In a pneumatic slide whose cylinder travels, this rod holds the piston still. Heights count from the floor of a slot in the base, 5.2 mm wide and 3 mm deep, in which the rod's foot stands; an M3 screw from below enters it by 6.7 mm. A gland with a 6 mm H7 bore runs along the rod, with an O-ring that closes to 5.5 mm when nothing is in it. At 55 mm the rod carries a piston guide, 10 mm long with a 4 mm bore, and beyond it a piston with a blind M4 thread 7.2 mm deep. Below the gland a polyurethane wiper runs on the rod, down to 5 mm. Wiper, gland and seal go on over the piston's end. At 8 bar the piston pushes with 161 N and pulls with 138 N. The rod is exposed to abrasive dust, and 500 are needed a year.

The seal decides the surface and the material: the rod lies open below the carriage and must not rust. I turn both ends on bright 303 stainless bar, which cuts well, and grind the shank to 5.92 mm. Bare 303 is too soft for the abrasive dust, though: grit caught in the wiper and seal would score it until the seal leaked. So the shank is hard-chromed 0.02 mm thick and polished to Ra 0.2, which brings it to 5.96 mm; the threads and the stub stay bare.

The foot has flats 5 mm apart and 3.5 mm high, which stop it turning in its slot while the screw is tightened. The M3 thread goes 7.7 mm deep, 1 mm past the screw's tip. At 55 mm a shoulder seats the piston guide on a 3.96 mm stub, followed by 6 mm of M4 thread. The thread relief, 3 mm across, is the weakest section, and the pull of 138 N gives it only 138/7.1 = 19 MPa.

Just before the shoulder, the shank tapers over 1.1 mm to 5.36 mm. That is smaller than the relaxed seal, so the edge can't cut it at assembly.

CAD program (CadQuery, mm):

```python
"""Slide rod."""

import math
import cadquery as cq

BASE_H = 11.5
AIR_GAP = 1.5
PLATE_T = 4  # end plate, below the gland
PLATE_Z = BASE_H + AIR_GAP
BODY_Z = PLATE_Z + PLATE_T
EDGE = 0.5
M3 = 3
M4 = 4
M3_CORE = 2.5
CAP_SINK = 3.2
ROD_SCREW = 12
THREAD_SPARE, DRILL_SPARE = 1, 1.2  # thread past a screw's tip, and hole past the thread
ROD_D = 6
ROD_PLAY = 0.04
GLAND_L = 10
BUMPER_H = 3
BUMPER_SINK = 1.5
BUMPER_PROUD = BUMPER_H - BUMPER_SINK
GUIDE_L = 10
STUB_D, STUB_THREAD, RELIEF_D, RELIEF_W = 3.96, 6, 3, 1.6
ROD_LEAD = 1.1  # taper that leads the rod seal on
BREAK = 0.3  # chamfer on turned edges
SLIDE_STROKE = 35
FOOT_FLATS, FOOT_FLAT_L = 5, 3.5  # the piston rod's flats stand in a slot, which keeps it from turning with its screw
FOOT_SLOT_H = 3
ROD_THREAD = ROD_SCREW - (BASE_H - FOOT_SLOT_H - CAP_SINK) + THREAD_SPARE
SLIDE_PISTON_Z = BODY_Z + GLAND_L + BUMPER_PROUD + SLIDE_STROKE
SLIDE_ROD_L = SLIDE_PISTON_Z - (BASE_H - FOOT_SLOT_H)


def section(points):
    """Half the section of a round piece about z, through (diameter, z) points."""
    return cq.Workplane("XZ").polyline([(d / 2, z) for d, z in points]).close()


def blind_hole(d, thread, core):
    """A tapped hole, d across to the thread's depth and drilled on at the core size, down from z = 0."""
    point = core / 2 * math.tan(math.radians(20))
    deep = thread + DRILL_SPARE
    return section(
        [(0, 0), (0, -deep - point), (core, -deep), (core, -thread), (d, -thread), (d, 0)]
    ).revolve(360, (0, 0, 0), (0, 1, 0))


def rod_stub():
    """A piston rod's taper and shoulder at z = 0, a seat for the piston guide, a relief, and the M4 thread."""
    end = GUIDE_L + STUB_THREAD
    return [(ROD_D - ROD_PLAY, -ROD_LEAD), (ROD_D - ROD_PLAY - 2 * BREAK, 0), (STUB_D, 0), (STUB_D, GUIDE_L - RELIEF_W), (RELIEF_D, GUIDE_L - RELIEF_W), (RELIEF_D, GUIDE_L),
            (M4, GUIDE_L), (M4, end - EDGE), (M4 - 2 * EDGE, end), (0, end)]


shank = ROD_D - ROD_PLAY  # finished size, with 0.02 of hard chrome all round
rod = section(
    [(0, -SLIDE_ROD_L), (shank - 2 * BREAK, -SLIDE_ROD_L), (shank, BREAK - SLIDE_ROD_L), *rod_stub()]
).revolve(360, (0, 0, 0), (0, 1, 0))

flats = (
    cq.Workplane("XY", origin=(0, 0, -SLIDE_ROD_L))
    .pushPoints([(0, side * (FOOT_FLATS + ROD_D) / 2) for side in (-1, 1)])
    .rect(ROD_D, ROD_D)
    .extrude(FOOT_FLAT_L)
)
screw_hole = (
    blind_hole(M3, ROD_THREAD, M3_CORE)
    .rotate((0, 0, 0), (1, 0, 0), 180)
    .translate((0, 0, -SLIDE_ROD_L))
)

result = rod.cut(flats).cut(screw_hole)
```
